A cross slide is moved by a steel side screw, M10 x 1.5. This part stands at the edge of the plate below the slide and is the fixed point that the screw turns in.

- The screw's axis is square to the plate's edge and 23.8 mm above its top face.
- The plate is 12.7 mm thick, with two M6 threads 8.75 mm in from the edge, 11.1 mm either side of the screw's axis.
- The slide's edge starts 58.2 mm in from the plate's edge. It must be able to travel at least 35 mm toward the part, which then stops it.
- Slide drag is about 250 N; allow 800 N along the screw, both ways.
- The screw is turned under load for years, so its thread must not wear loose.
- Furnaces come in both hands: the same part must serve on the opposite edge.
- Wiped with isopropanol and water; no paint or zinc.

Sixty are needed a year.

The screw pushes 23.8 mm above the plate, so the post wants to tip. With 800 N that is 19 N m. The screws stand 8.75 mm from the edge it tips on, so they share 19/0.00875 = 2.2 kN, or 1.1 kN each, which M6 holds easily.

A plain block of 6061-T6, milled from bar and anodised, is enough: 36 x 17.5 x 34.9 mm. A steel screw turning in aluminium would wear the thread, so the cross hole is tapped 12 mm for a bronze wire insert. The insert is 15 mm long, and the 17.5 mm thickness covers it. That thickness also leaves the slide 58.2 - 17.5 = 40.7 mm of travel, above the 35 mm asked.

The M6 heads are sunk 6.5 mm, so 40 mm screws reach 11.6 mm into the plate. Between each screw hole and the insert's hole 1.8 mm of metal remains, and 1.2 mm at the recesses for the heads. The block is symmetrical, so it fits either edge.

The model, in build123d:

```python
"""Screw post."""

from build123d import *

M5 = 5
M6 = 6
M8 = 8
M10 = 10
CLEAR = {M5: 5.5, M6: 6.6, M8: 9, M10: 10.5}
CBORE = {M5: 10, M6: 11, M8: 14}
PAIR_X = 11.1
INSERT_D = 12
POST_L, POST_T, POST_H, POST_SEAT = 36, 17.5, 34.9, 6.5
SIDE_Z = 23.8
ON_FLOOR = (Align.CENTER, Align.CENTER, Align.MIN)


def facing(origin, outward):
    return Plane(origin, z_dir=outward).location


with BuildPart() as post:
    Box(POST_L, POST_T, POST_H, align=ON_FLOOR)
    with Locations((-PAIR_X, 0, POST_H), (PAIR_X, 0, POST_H)):
        CounterBoreHole(CLEAR[M6] / 2, CBORE[M6] / 2, POST_SEAT)
    with Locations(facing((0, 0, SIDE_Z), (0, 1, 0))):
        Hole(INSERT_D / 2)

result = post.part
```
